- Closes the left side of a robot's lower arm, where a cable bundle runs from shoulder to elbow. It gets knocked and hosed down, and must survive 1 m of water.
- Datum: shoulder axis, X forward, Z up, heights from the arm's flat rim. The rim's outline joins these arcs by tangents: R62 about (0, 0); R50 about (0, 345); in front, hollow arcs R92 about (98, 138) and R112 about (118, 214); behind, R198 about (109, 232) and R298 about (210, 125).
- M4 threads in the rim at (26, 66), (-0.5, 165), (19, 283), (-73.5, 290), (-82, 165), (-65.5, 30).
- A 1.5 mm foam gasket lies on the rim and must be squeezed to 1 mm.
- The bundle stands up to 23.5 mm high at X -20, Z 90, and 21.5 at X -40, Z 270.
- It may stand 40 mm off the rim.
- 4,000 a year.

The bundle sets the height and the water sets the edge. At 4,000 a year a thin, open shell is a die casting: A380 with a 2.5 mm wall, drilled and painted.

The shell rises 28 mm as a dome whose edges are rounded all the way up. That gives the shell its draft, sheds water and leaves no corner to catch a knock. Its top slopes by 1 degree, down toward the elbow, as the bundle does. Inside, there are about 25 mm over the rim at Z 90 and just under 22 at Z 270, so the bundle clears it narrowly.

Each screw sits in an open notch 8 mm wide, on a seat 4 mm thick, with its head sunk in the dome. Under every seat a 7 mm foot stands 1 mm proud. The feet, and the arm under them, must stay free of paint, so that they meet metal to metal. Then the gasket is squeezed to 1 mm at the screws whatever their torque, and the arm earths the cover, which it must, as the bundle carries 200 V.

The rim runs on about 100 mm past the last screws at both ends, and there only the casting's flatness squeezes the foam. A die casting 457 mm long can warp by 1 mm, twice the foam's squeeze of 0.5 mm, and would then leak. So each cover must be straightened before it is drilled, until the gap under its edge is 0.8 to 1.2 mm all round when it stands on a flat plate.

The model, in CadQuery:

```python
"""Left arm cover. X points forward, Y down (the brief's Z is -Y), and Z outward from the cover's edge,
which lies 1 mm off the arm's rim. It is built as its mirror image, the right cover, with Y up, and mirrored last."""

import math
import cadquery as cq

ARM_LENGTH = 345
COVER_WALL = 2.5
GASKET = 1
ARM_OUTLINE = [(0, 0, 64), (98, 138, -90), (118, 214, -110), (0, ARM_LENGTH, 52), (109, 232, 200), (210, 125, 300)]
ARM_TAPER = 2  # the arm's outline shrinks by this from the arm's middle to the rim
ARM_RIM = [(x, z, r - ARM_TAPER) for x, z, r in ARM_OUTLINE]
ARM_CROWN, ARM_ROUNDING, ARM_CROWN_SLOPE = 28, 38, 1
ARM_SCREWS = [(26, 66, 30), (-0.5, 165, 0), (19, 283, -25), (-73.5, 290, 162), (-82, 165, 180), (-65.5, 30, 199)]  # x, z, way out
EAR = 4  # height of the covers' screw seats
COVER_FOOT = {3: 5.6, 4: 7}  # under each seat, by screw size
CLEAR = {3: 3.4, 4: 4.5, 5: 5.5}


def spots(screws):
    return [(x, y) for x, y, _ in screws]


def band(circles, inset=0):
    """The closed outline of tangents and arcs that runs anticlockwise round circles (x, y, radius)."""
    rings = [(cq.Vector(x, y, 0), r - inset) for x, y, r in circles]
    spans = []
    for (a, ra), (b, rb) in zip(rings, rings[1:] + rings[:1]):
        turn = math.atan2((b - a).y, (b - a).x) - math.acos((ra - rb) / (b - a).Length)
        out = cq.Vector(math.cos(turn), math.sin(turn), 0)
        spans.append((a + out * ra, b + out * rb))
    edges = []
    for (start, end), (onward, _) in zip(spans, spans[1:] + spans[:1]):
        edges += [cq.Edge.makeLine(start, end), cq.Edge.makeTangentArc(end, end - start, onward)]
    return cq.Wire.assembleEdges(edges)


def dome(circles, crown, rounding, wall=0, slope=0):
    """A cover's body on a band's outline, rising along Z; with wall, the room under it."""
    wires = []
    for rise, draw_in in ((0, 0), (0.25, 0.02), (0.5, 0.08), (0.7, 0.19), (0.85, 0.35), (0.945, 0.56), (0.987, 0.78), (1, 1)):
        level = cq.Location((0, 0, (crown - wall) * rise), (1, 0, 0), -slope * rise)
        wires.append(band(circles, wall + (rounding - wall) * draw_in).moved(level))
    return cq.Workplane(obj=cq.Solid.makeLoft(wires))


def notched(body, screws, d, floor):
    """A cover's body with a drafted notch over each screw."""
    for x, y, way in screws:
        wires = [
            band([(0, 0, d / 2), (20, 0, d / 2 + 2)], (EAR - z) * math.tan(math.radians(3))).moved(
                cq.Location((x, y, z), (0, 0, 1), way)
            )
            for z in (floor, 50)
        ]
        notch = cq.Workplane(obj=cq.Solid.makeLoft(wires, True))
        body = body.cut(notch.edges("<Z").fillet(0.5))
    return body


def cover(outer, room, screws, size):
    """A cover with a foot under each screw that sets the gasket's squeeze."""
    notch = 1.5 * size + 2
    seats = cq.Workplane("XY", origin=(0, 0, -GASKET)).pushPoints(spots(screws))
    feet = seats.circle(COVER_FOOT[size] / 2).extrude(GASKET)
    holes = seats.circle(CLEAR[size] / 2).extrude(GASKET + EAR)
    return (
        notched(outer, screws, notch, EAR)
        .union(feet)
        .cut(notched(room, screws, notch + 2 * COVER_WALL, -1))
        .cut(holes)
    )


outer, room = (dome(ARM_RIM, ARM_CROWN, ARM_ROUNDING, wall, ARM_CROWN_SLOPE) for wall in (0, COVER_WALL))
right_arm_cover = cover(outer, room, ARM_SCREWS, 4)

result = right_arm_cover.mirror("XZ")
```
